- Backbone of an applicator's head: ties a rail carriage, an air cylinder's bracket and a hood to an adjustable saddle.
- Datum: carriage mounting face (depth 0, positive toward the saddle), rail centre line (y), carriage centre (z).
- Carriage: 40 mm wide, M3 threads on 28 x 28 mm. Cylinder and rail must run parallel.
- Saddle: face at depth 18.5, top at z 39. M5 clamp screws at (y, z) = (-16.5, 32.5) and (8, -21.5). Its upright groove at y -5.5 is 4.1 mm wide and 3 mm deep, from z 3 to 39.
- Height must be finely adjustable by 2 mm each way against the saddle.
- Cylinder bracket: on the edge at y -22, M4 screws at depth 12, z -21 and 21.5. Its lip seats beside the carriage at depth -1.5.
- Hood: M4 at (-9, 57) on the saddle's side. Hood support: M4 at (-16.5, 60) and (7, 60) on the other.
- A rubber stop lands on the top, z 67, with up to 560 N.

Everything that must run parallel meets on this plate, so I mill it from one block of aluminium 6061-T6 and cut the carriage seat, its rib and the dowel holes in one set-up.

The rib is 2 mm wide and stands 1.5 mm above the seat. The carriage's side lies against its flank and the cylinder bracket's lip on its top, so one feature squares both.

The plate is 17 mm thick, 18.5 mm at the seat. That takes the M5 clamp threads, 12.5 mm deep, and sinks the carriage's screw heads below the saddle's face. It also gives the rubber stop a broad landing.

Two reamed holes, 26 mm apart, hold 4 mm dowels that run in the saddle's groove and keep the plate upright while it is set. A 5 mm thick lug reaches over the saddle with an M5 thread. A screw there stands on the saddle and lifts the head 0.8 mm a turn.

The model, in CadQuery:

```python
"""Guide plate.

Blocks and screws are placed from the whole unit's datum. There the brief's datum lies at (37, -64, 165), and x runs
toward the carriage, against the brief's depth. The result's origin is the plate's lower corner on the saddle's face:
depth 18.5, y -22, z -28 in the brief.
"""

import math
import cadquery as cq

PITCH = {4: 0.7, 5: 0.8}
TAP_DRILL = {4: 3.3, 5: 4.2}
CLEARANCE = {3: 3.4, 4: 4.5}
COUNTERBORE = {3: 6, 4: 8}
DOWEL_D = 4
DOWEL_TIGHT = 0.03

THIN_WASHER = 1  # ISO 7089, M5
MAST_X0, MAST_X1 = 18.5, 35.5  # guide plate
MAST_Y0, MAST_Y1 = -86, -44.5
MAST_Z0, MAST_Z1 = 137, 232
MAST_SEAT_X1, MAST_SEAT_Z1 = 37, 187  # for the carriage
MAST_RIB_X1, MAST_RIB_Y1 = 38.5, -84  # squares the carriage and the cylinder bracket
MAST_LUG_X0 = 6
MAST_LUG_Y0, MAST_LUG_Y1 = -69, -55
MAST_LUG_Z0, MAST_LUG_Z1 = 209, 214
LEG_Y = (-63 - 49) / 2  # to the lower clamp screw
SADDLE_EAR_X = 14.5
DOWEL_Y = -69.5
DOWEL_LEVELS = (173, 199)
BRACKET_Y0 = -98
RAIL_Y = (-76 - 52) / 2
CARRIAGE_Z = 165
CARRIAGE_HOLES = 28
HOOD_SHEET = 1.5
LUG_Z = (219 + 231) / 2  # the hood stands on the guide plate alone and follows every setting


def block(x0, x1, y0, y1, z0, z1):
    """The room that a piece or a feature takes, from the unit's datum."""
    return cq.Workplane("XY", origin=(x0, y0, z0)).box(x1 - x0, y1 - y0, z1 - z0, centered=False)


def drilled(plane, face, spots, d, depth):
    """Holes that start at a face and run along the plane's normal."""
    return cq.Workplane(plane).workplane(offset=face).pushPoints(spots).circle(d / 2).extrude(depth)


def clearance(size, seat, spots, far):
    """Through holes from the saddle's face, counterbored down to the heads' seat."""
    holes = drilled("YZ", MAST_X0, spots, CLEARANCE[size], far - MAST_X0)
    return holes.union(drilled("YZ", MAST_X0, spots, COUNTERBORE[size], seat - MAST_X0))


def threads(size, length, seat, plane, face, spots):
    """Blind tapped holes for screws whose heads seat outside the face."""
    thread_depth = math.ceil(2 * (length - (face - seat) + 1.5 * PITCH[size])) / 2
    depth = thread_depth + math.ceil(4 * PITCH[size]) / 2
    holes = drilled(plane, face, spots, TAP_DRILL[size], depth)
    return holes.union(drilled(plane, face, spots, size, thread_depth))


mast = (
    block(MAST_X0, MAST_X1, MAST_Y0, MAST_Y1, MAST_Z0, MAST_Z1)
    .union(block(MAST_X1, MAST_SEAT_X1, MAST_Y0, MAST_Y1, MAST_Z0, MAST_SEAT_Z1))
    .union(block(MAST_SEAT_X1, MAST_RIB_X1, MAST_Y0, MAST_RIB_Y1, MAST_Z0, MAST_SEAT_Z1))
    .union(block(MAST_LUG_X0, MAST_X0, MAST_LUG_Y0, MAST_LUG_Y1, MAST_LUG_Z0, MAST_LUG_Z1))
)

# carriage screws, M3
carriage_spots = [
    (RAIL_Y + u * CARRIAGE_HOLES / 2, CARRIAGE_Z + v * CARRIAGE_HOLES / 2) for u in (-1, 1) for v in (-1, 1)
]
mast = mast.cut(clearance(3, MAST_SEAT_X1 - 13, carriage_spots, MAST_SEAT_X1))

# hood lug screws, M4
mast = mast.cut(clearance(4, MAST_X0 + 6.5, [(-80.5, LUG_Z), (-57, LUG_Z)], MAST_X1))

# clamp screws, M5 x 16
clamp_spots = [(-80.5, 197.5), (LEG_Y, 143.5)]
mast = mast.cut(threads(5, 16, SADDLE_EAR_X - THIN_WASHER, "YZ", MAST_X0, clamp_spots))

# hood's left screw, M4 x 8
mast = mast.cut(threads(4, 8, MAST_X0 - HOOD_SHEET, "YZ", MAST_X0, [(-73, 222)]))

# dowels
dowel_spots = [(DOWEL_Y, z) for z in DOWEL_LEVELS]
mast = mast.cut(drilled("YZ", MAST_X0, dowel_spots, DOWEL_D - DOWEL_TIGHT, MAST_SEAT_X1 - MAST_X0))

# cylinder bracket screws, M4 x 16; the spots are (z, x)
mast = mast.cut(threads(4, 16, BRACKET_Y0 + 4.4, "ZX", MAST_Y0, [(144, 25), (186.5, 25)]))

# setting screw, M5, through the lug
setting_spots = [(12, (MAST_LUG_Y0 + MAST_LUG_Y1) / 2)]
mast = mast.cut(drilled("XY", MAST_LUG_Z0, setting_spots, 5, MAST_LUG_Z1 - MAST_LUG_Z0))

result = mast.translate((-MAST_X0, -MAST_Y0, -MAST_Z0))
```
